Needed: the rotating spindle that carries a picking robot's gripper. Heights are from the underside of the lower bearing.

- Two bearings, bore 17 mm, with a spacer, stacked to 20 mm. The inner ring may be pressed only inside 21.2 mm. Below them the housing has a 26 mm hole and ends at -2.5 mm.
- A nut M16 × 1, 5 mm high, clamps the inner rings. A drive yoke must stand on that nut.
- Yoke: bore 14 mm, free up to 41 mm; key 5 × 5 × 12 centred at 33 mm. Two M5 screws cross at 33 mm, 8.5 mm either side of the axis, a quarter turn from the key.
- Gripper: four M5 and a 5 mm dowel on a 31.5 mm circle, recess 20 × 4.5 mm.
- A 4 mm setting pin passes through at 22.5 mm radius, opposite the dowel, into the housing.
- Loads: 3 kg at 50 m/s², 17 N m, 2 kN along the axis.
- Damp wiping; 300 a year.

The gripper's position depends on every joint between yoke and tool, so shaft and flange are one piece, turned from 303 stainless. Keyway, notches and tool holes are milled afterwards.

The flange is 53 mm across, which leaves 2 mm outside the setting pin's hole. It is 8.5 mm thick, so 4 mm remains above the recess. A 21 mm collar presses only the inner ring and keeps the flange 1.5 mm clear of the housing.

The bearing seat is 17.01 mm, slightly tight in the rings. Under the M16 thread a relief 1.5 mm long lets the nut reach the upper ring. The threaded part ends 0.4 mm below the nut's top, so the yoke rests on the nut and not on the spindle.

The 13.98 mm end has two notches, 1.2 mm deep, where the yoke's screws cross it. The key takes the torque; the screws in their notches stop the yoke sliding off.

CAD program (CadQuery, mm):

```python
"""Spindle. In one piece with the tool flange, so that no joint lies between the yoke and the tool.

Its origin is on the axis, 16.5 above the underside of the lower bearing; z points toward the yoke.
"""

from math import cos, radians, sin
import cadquery as cq

CLEAR = {3: 3.4, 4: 4.5, 5: 5.5, 6: 6.6, 8: 9}
LEAD, EDGE = 0.5, 0.3  # lead-in chamfers, and those of small or thin seats
BEARING = (17, 30, 7)  # 6903
BEARING_Z = -16.5
SPACER = 6
COLLAR_D = 21
JOURNAL_D = BEARING[0] + 0.01
BEARING_TOP = BEARING_Z + 2 * BEARING[2] + SPACER
FLANGE_D, FLANGE_Z, FLANGE = 53, -29, 8.5
FLANGE_RECESS, FLANGE_SCREW_R, FLANGE_DOWEL = (20, 4.5), 15.75, 5  # recess and holes of ISO 9409-1-31.5-4-M5
TOOL_ZERO_D = 4
TOOL_ZERO_R = 22.5
DRAW_GAP = 0.4  # the threaded part ends this much below the nut's top
SPINDLE_M = 16
SPINDLE_RELIEF = (14.4, 1.5)
SPINDLE_NUT = 5
LOWER_JOINT_Z = 44.5  # middle of the yoke's universal joint, above the origin
FORK_DEPTH = 20
CLAMP_END = 36
CLAMP_BORE = 14
CLAMP_SCREW = (8.5, 28)
KEY = (5, 12, 3, 2.3)


def polar(radius, angle):
    return radius * cos(radians(angle)), radius * sin(radians(angle))


def section(*points):
    """Half a section (radius, z), to be revolved about z."""
    return cq.Workplane("XZ").polyline(points).close()


TOOL_FACE_SCREWS = [polar(FLANGE_SCREW_R, 45 + 90 * k) for k in range(4)]
SPINDLE_SHOULDER = BEARING_TOP + SPINDLE_NUT - DRAW_GAP
KEY_AT = (FORK_DEPTH + CLAMP_END) / 2  # from the joint


def clamp_notches(z):
    """Where a clamp yoke's two screws cut across its shaft."""
    return (
        cq.Workplane("XZ", origin=(0, 0, z))
        .pushPoints([(side * CLAMP_SCREW[0], 0) for side in (1, -1)])
        .circle(CLEAR[5] / 2)
        .extrude(CLAMP_BORE / 2, both=True)
    )


def spindle_section():
    rim, back, hub, recess, floor = FLANGE_D / 2, FLANGE_Z + FLANGE, COLLAR_D / 2, FLANGE_RECESS[0] / 2, FLANGE_Z + FLANGE_RECESS[1]
    seat, thread, relief, neck = JOURNAL_D / 2, SPINDLE_M / 2, SPINDLE_RELIEF[0] / 2, BEARING_TOP - SPINDLE_RELIEF[1]
    stub, top = (CLAMP_BORE - 0.02) / 2, LOWER_JOINT_Z - FORK_DEPTH - 0.5
    flange = [(0, floor), (recess, floor), (recess, FLANGE_Z + EDGE), (recess + EDGE, FLANGE_Z), (rim - 0.8, FLANGE_Z), (rim, FLANGE_Z + 0.8), (rim, back - 0.8), (rim - 0.8, back), (hub, back)]
    journal = [(hub, BEARING_Z), (seat, BEARING_Z), (seat, neck - seat + thread), (thread, neck), (relief, neck), (relief, BEARING_TOP)]
    end = [(thread, BEARING_TOP), (thread, SPINDLE_SHOULDER - LEAD), (thread - LEAD, SPINDLE_SHOULDER), (stub, SPINDLE_SHOULDER), (stub, top - LEAD), (stub - LEAD, top), (0, top)]
    return section(*flange, *journal, *end)


keyway = (
    cq.Workplane(cq.Plane(origin=(0, KEY[2] - CLAMP_BORE / 2, LOWER_JOINT_Z - KEY_AT), xDir=(0, 0, 1), normal=(0, -1, 0)))
    .slot2D(KEY[1], KEY[0])
    .extrude(KEY[0])
)
flange_holes = (
    cq.Workplane("XY", origin=(0, 0, FLANGE_Z))
    .pushPoints(TOOL_FACE_SCREWS)
    .circle(5 / 2)
    .extrude(FLANGE)
    .pushPoints([(FLANGE_SCREW_R, 0)])
    .circle(FLANGE_DOWEL / 2)
    .extrude(FLANGE)
    .pushPoints([(-TOOL_ZERO_R, 0)])
    .circle(TOOL_ZERO_D / 2)
    .extrude(FLANGE)
)

result = (
    spindle_section()
    .revolve(360, (0, 0, 0), (0, 1, 0))
    .cut(keyway)
    .cut(clamp_notches(LOWER_JOINT_Z - CLAMP_SCREW[1]))
    .cut(flange_holes)
)
```
